This plate closes the top or bottom of a manipulator's box-shaped lifting link, 1,300 mm between pivots and 80 mm deep inside; 50 are needed a year, for a hot, dusty steelworks. Measured from the post pivot, the 8 mm side bars' outer faces stand 153.5 mm off the centreline at 90 mm and 58 mm at 1,190 mm, where an end plate begins; two eyes fill 103.5 to 153.5 mm each side of the pivot, their thrust faces are milled out to 48 mm, and a round-bottomed fork liner of 103.5 mm inner radius is centred at 90 mm. A ram barrel of 90 mm swings through the box about an axis 560 mm along and 115 mm below its middle, from 9° back to 64° forward of square, and ends 368 mm above that axis; the link carries 6 kN m of lifting moment there and 7 kN sideways at its tip.

The side load's moment grows toward the post, so the plate follows the side bars and widens from 116 to 307 mm. It starts 48 mm from the pivot, where the milling of the eyes runs out, and its fork is cut flush with the liner.

The barrel needs a slot. One of 100 mm leaves 5 mm each side, and a length of 450 mm centred at 700 mm leaves about 14 mm on the centreline at both ends of the swing. The slot's ends are round, though: at 64° forward the chamfered end of the barrel passes the curve on either side with only about 2 mm. It clears, but the barrel must not stand further than that off the slot's middle.

That slot costs the most section just where the ram pushes. With 6 mm of S355, the side bars and a 5 mm strip lining the slot, the lifting moment makes about 71 MPa there and the side load some 21 MPa more, so 6 mm is enough.

The plate is flat and symmetrical, so one laser-cut shape serves top and bottom. The outline and the slot are broken by 0.4 mm on both faces for hands and paint.

The part in CadQuery (millimetres):

```python
"""Upper link skin."""

import cadquery as cq

EDGE_BREAK = 0.4  # chamfer on the outlines of plates that a hand meets, and on large openings
PLATE = 20
THRUST_REACH = 48
LINK_L = 1300
SKIN_T = 6
EYE_L, EYE_T, FORK_Y, TIP_Y = 90, 50, 103.5, 58
ROOT_Y, BOX_END = FORK_Y + EYE_T, LINK_L - EYE_L - PLATE
SLOT_X, SLOT_L, SLOT_W = 700, 450, 100

result = (
    cq.Workplane("XY")
    .moveTo(THRUST_REACH, ROOT_Y)
    .lineTo(EYE_L, ROOT_Y)
    .lineTo(BOX_END, TIP_Y)
    .lineTo(BOX_END, -TIP_Y)
    .lineTo(EYE_L, -ROOT_Y)
    .lineTo(THRUST_REACH, -ROOT_Y)
    .lineTo(THRUST_REACH, -FORK_Y)
    .lineTo(EYE_L, -FORK_Y)
    .threePointArc((EYE_L + FORK_Y, 0), (EYE_L, FORK_Y))
    .lineTo(THRUST_REACH, FORK_Y)
    .close()
    .moveTo(SLOT_X, 0)
    .slot2D(SLOT_L, SLOT_W)
    .extrude(SKIN_T)
    .faces("<Z or >Z")
    .edges()
    .chamfer(EDGE_BREAK)
)
```
